- Holds a small camera and tilts it ±90° behind an underwater vehicle's dome.
- Datum: the tilt axis and the vehicle's middle plane.
- Drive: a servo horn on the axis. Its Ø7.2 hub ends 20.7 mm to one side; its arm reaches 15 mm forward, tapers from 5.3 to 3.6 mm and is 1.5 mm thick. An M2 screw enters the servo's shaft from outside.
- Camera: board 32 × 32 × 1.6 mm, four holes on a 28 mm square. The lens is Ø12 and stands 11 mm forward, on a base 15 mm square.
- Servo and mount reach 12.1 mm from the axis on the camera's side.
- Dome: inside radius 34 mm, centre 6 mm ahead of the axis.
- Servo stall: 0.18 N m. Camera: 12 g.
- Dry air; 150 a year.

With 150 a year and a pocket shaped like the horn, printing in PA12 powder avoids a mould and makes the whole cradle in one piece.

A frame 38 × 34 mm and 3 mm thick carries the board on its back, and the lens looks out through a 24 × 22 mm window. Four bosses, 2 mm high, hold the board's front 14.5 mm ahead of the axis. Its back is then at 12.9 mm, which clears the servo by 0.8 mm. The frame's corners stay inside the dome over the full tilt.

One side arm, 4 mm thick, leads back to a Ø14 hub. The horn lies in a pocket 2.2 mm deep with 0.2 mm of play, so its whole arm turns the cradle and the M2 screw only holds it on. At stall the horn's tip presses with 180 / 15 = 12 N. The camera's screws cut their own threads in 1.8 mm holes.

CAD program (FreeCAD, mm):

```python
"""Camera cradle."""

import FreeCAD as App
import Part
from FreeCAD import Vector

STARBOARD = Vector(-1, 0, 0)
AFT = Vector(0, 1, 0)
SIDES = (1, -1)
CLEAR = {2: 2.4, 2.2: 2.4, 2.5: 2.75, 3: 3.4, 4: 4.5, 5: 5.5, 10: 10.2, 14: 14.2}  # clearance holes
TAPPING_HOLE = {2: 1.6, 2.2: 1.8}  # for thread-forming screws in nylon
SERVO_UP = 6.8
SERVO_COLLAR, SERVO_SPLINE, SERVO_X = (11.6, 4), (4.8, 3), 5.7
SPLINE_TOP = SERVO_X + SERVO_UP + SERVO_COLLAR[1] + SERVO_SPLINE[1]
HORN_HUB = 7.2
HORN_REACH = 15
HORN_W = (5.3, 3.6)
HORN_X = (SPLINE_TOP - 2.5, SPLINE_TOP + 1.2)
CAMERA_FRAME, CAMERA_WINDOW, FRAME_BACK, FRAME_T = (38, 34), (24, 22), 16.5, 3
HUB_D, HUB_X, ARM_HIGH, HORN_PLAY = 14, (18.5, 22.5), 9, 0.2
CAMERA_PITCH = 28
CAMERA_BOSS = (5, 2)
CAMERA_FACE = FRAME_BACK - CAMERA_BOSS[1]

CAMERA_HOLES = [Vector(s * CAMERA_PITCH / 2, -CAMERA_FACE, t * CAMERA_PITCH / 2) for s in SIDES for t in SIDES]


def rounded_plate(width, height, radius):
    """A plate as thick as the camera frame, its four corners rounded."""
    plate = Part.makeBox(width, FRAME_T, height, Vector(-width / 2, -FRAME_BACK - FRAME_T, -height / 2))
    return plate.makeFillet(radius, [e for e in plate.Edges if e.BoundBox.YLength > FRAME_T / 2])


def disc(radius, x0, x1):
    """A cylinder on the tilt axis, its seam forward, where the arm covers it."""
    cylinder = Part.makeCylinder(radius, x1 - x0, Vector(x0, 0, 0), -STARBOARD)
    return cylinder.rotated(Vector(0, 0, 0), Vector(1, 0, 0), 90)


def horn_shape(grow=0):
    """The servo's horn, its arm forward, from the hub's inner face outward."""
    (root, tip), end = (w / 2 + grow for w in HORN_W), -HORN_REACH - grow
    x0, x1 = HUB_X[0], HORN_X[1]
    corners = [(0, root), (end, tip), (end, -tip), (0, -root), (0, root)]
    profile = Part.Face(Part.makePolygon([Vector(x0, y, z) for y, z in corners]))
    arm = profile.extrude(Vector(x1 - x0, 0, 0))
    tip_edges = [e for e in arm.Edges
                 if abs(e.CenterOfMass.y - end) < 0.01 and abs(e.CenterOfMass.z) > tip / 2]
    arm = arm.makeFillet(tip - 0.3, tip_edges)
    return arm.fuse(disc(HORN_HUB / 2 + grow, x0, x1)).removeSplitter()


frame = rounded_plate(*CAMERA_FRAME, 2).cut(rounded_plate(*CAMERA_WINDOW, 4))
bosses = [Part.makeCylinder(CAMERA_BOSS[0] / 2, CAMERA_BOSS[1], p, -AFT) for p in CAMERA_HOLES]

arm = Part.makeBox(HUB_X[1] - HUB_X[0], FRAME_BACK + FRAME_T, ARM_HIGH,
                   Vector(HUB_X[0], -FRAME_BACK - FRAME_T, -ARM_HIGH / 2))
hub = arm.fuse(disc(HUB_D / 2, *HUB_X)).removeSplitter()
hub = hub.cut(disc(CLEAR[2] / 2, *HUB_X))
hub = hub.cut(horn_shape(HORN_PLAY))  # the horn lies in this pocket and turns the cradle

cradle = frame.multiFuse(bosses + [hub]).removeSplitter()
for p in CAMERA_HOLES:
    cradle = cradle.cut(Part.makeCylinder(TAPPING_HOLE[2.2] / 2, CAMERA_BOSS[1] + FRAME_T, p, -AFT))

result = cradle
Part.show(result)
```
